A robotic mower's blade motor sits in a round cup that slides 30 mm up and down through a hole in the chassis, and a flexible seal must close the gap against water and clippings. At mid-stroke its lower clamping gap, 1 mm high, lies 65 to 66 mm above the ground between the cup's floor and a shield, with four 6 mm bosses crossing it at radius 33.5 mm; the upper gap is also 1 mm, at 130 to 131 mm, in a seat from radius 57 to 61.5 mm with one notch 8.3 mm wide, which reaches out to radius 66 mm in line with one of the bosses. Inside it stands a guide of up to 45.4 mm radius, and the chassis hole has a radius of 57 mm. It should push or pull with less than 10 N at either end of the stroke, outdoors for years; 20,000 a year.

Years of sun, ozone and wet call for EPDM. The seal must span about 51 to 81 mm, so it is a bellows of seven folds moulded at the middle length, which halves the strain at each end.

The folds lie between radii 47.5 and 56 mm: 2 mm clear of the guide and 1 mm clear of the chassis hole. Their fourteen flanks measure 14 × 7.8 = 109 mm along the wall, while the folded part is only 74 mm long at full stretch. The rubber bends and is never pulled straight. With walls about 1 mm thick the end forces are estimated at 6 to 8 N, to be tested.

The upper flange is 1.3 mm thick, so its 1 mm gap squeezes it by 23%. A plain lower flange of that thickness wouldn't yield so far: under the cup's floor, 41.4 mm in radius, it would be a flat ring of some 2700 mm² with a shape factor of 4, and in dry rubber of 50 Shore A that squeeze takes about 11 MPa, or 29 kN, which the shield's four 2.9 mm screws can't give. The lower flange is therefore only 0.6 mm thick inside radius 42 mm and has a bead 1.5 mm wide and 0.7 mm high on its upper face at radius 39 mm, outside the holes, so that only the bead is squeezed. In the 0.4 mm left above the flange it spreads to about 2.6 mm, for which there is room between the holes and the floor's edge, and it takes at most some 1.7 kN, or 0.4 kN a screw. Four holes pass the bosses, and an 8 mm ear sets the angle. The part is pressed round a mandrel and stripped off it, which stretches the narrow folds by 14%.

The part in CadQuery (millimetres):

```python
"""Bellows."""

import cadquery as cq

SMALL_BOSS_D = 6
CUT_LOW = 30
CUT_HIGH = 60
SHIELD_Z = 20
SHIELD_SCREW_R = 33.5
DOME_Z = 131
DOME_HOLE_R = 57
BELLOWS_R, BELLOWS_FOLDS, BELLOWS_T, BELLOWS_EAR_W = (47.5, 56), 7, 1.3, 8  # an ear on its flange lies in a notch of the dome
BELLOWS_LIP_R, BELLOWS_LIP_T, BELLOWS_BEAD_R, BELLOWS_BEAD_W = 42, 0.6, 39, 1.5  # the lower flange is thin under the cup's floor, but for a bead

CUT_Z = (CUT_LOW + CUT_HIGH) / 2
BELLOWS_FOOT = CUT_Z + SHIELD_Z - 0.15


def bellows_wall(side):
    """The outer (1) or inner (-1) face of the folds as (radius, z) points, from the foot up."""
    small, large = BELLOWS_R
    low, high, t = BELLOWS_FOOT + BELLOWS_T, DOME_Z - 6, BELLOWS_T * 0.75
    step = (high - low) / (2 * BELLOWS_FOLDS)
    return [((large - t, small + t)[k % 2 == 0] + side * t, low + k * step) for k in range(2 * BELLOWS_FOLDS + 1)]


top, flange = DOME_Z + 0.15, DOME_HOLE_R + 4
outer, inner = bellows_wall(1), bellows_wall(-1)
# The lower flange's upper face, from the folds inward; only the bead is squeezed
thick, thin = BELLOWS_FOOT + BELLOWS_T, BELLOWS_FOOT + BELLOWS_LIP_T
bead_out, bead_in = BELLOWS_BEAD_R + BELLOWS_BEAD_W / 2, BELLOWS_BEAD_R - BELLOWS_BEAD_W / 2
lip = [(BELLOWS_LIP_R, thick), (BELLOWS_LIP_R, thin), (bead_out, thin), (bead_out, thick), (bead_in, thick), (bead_in, thin), (SHIELD_SCREW_R - 5, thin)]
profile = [
    (SHIELD_SCREW_R - 5, BELLOWS_FOOT), (outer[0][0] - 1, BELLOWS_FOOT), *outer,
    (outer[-1][0] + 3, top - BELLOWS_T), (flange, top - BELLOWS_T), (flange, top),
    (inner[-1][0] + 4, top), *inner[::-1], *lip,
]

ear = (
    cq.Workplane("XY", origin=(flange + 1.5, 0, top - BELLOWS_T))
    .rect(6, BELLOWS_EAR_W)
    .extrude(BELLOWS_T)
    .edges("|Z")
    .fillet(1)
)
screw_holes = (
    cq.Workplane("XY")
    .polarArray(SHIELD_SCREW_R, 0, 360, 4)
    .circle(SMALL_BOSS_D / 2 + 0.3)
    .extrude(100)
)
bellows = (
    cq.Workplane("XZ")
    .polyline(profile)
    .close()
    .revolve(360, (0, 0, 0), (0, 1, 0))
    .union(ear)
    .cut(screw_holes)
)

result = bellows
```
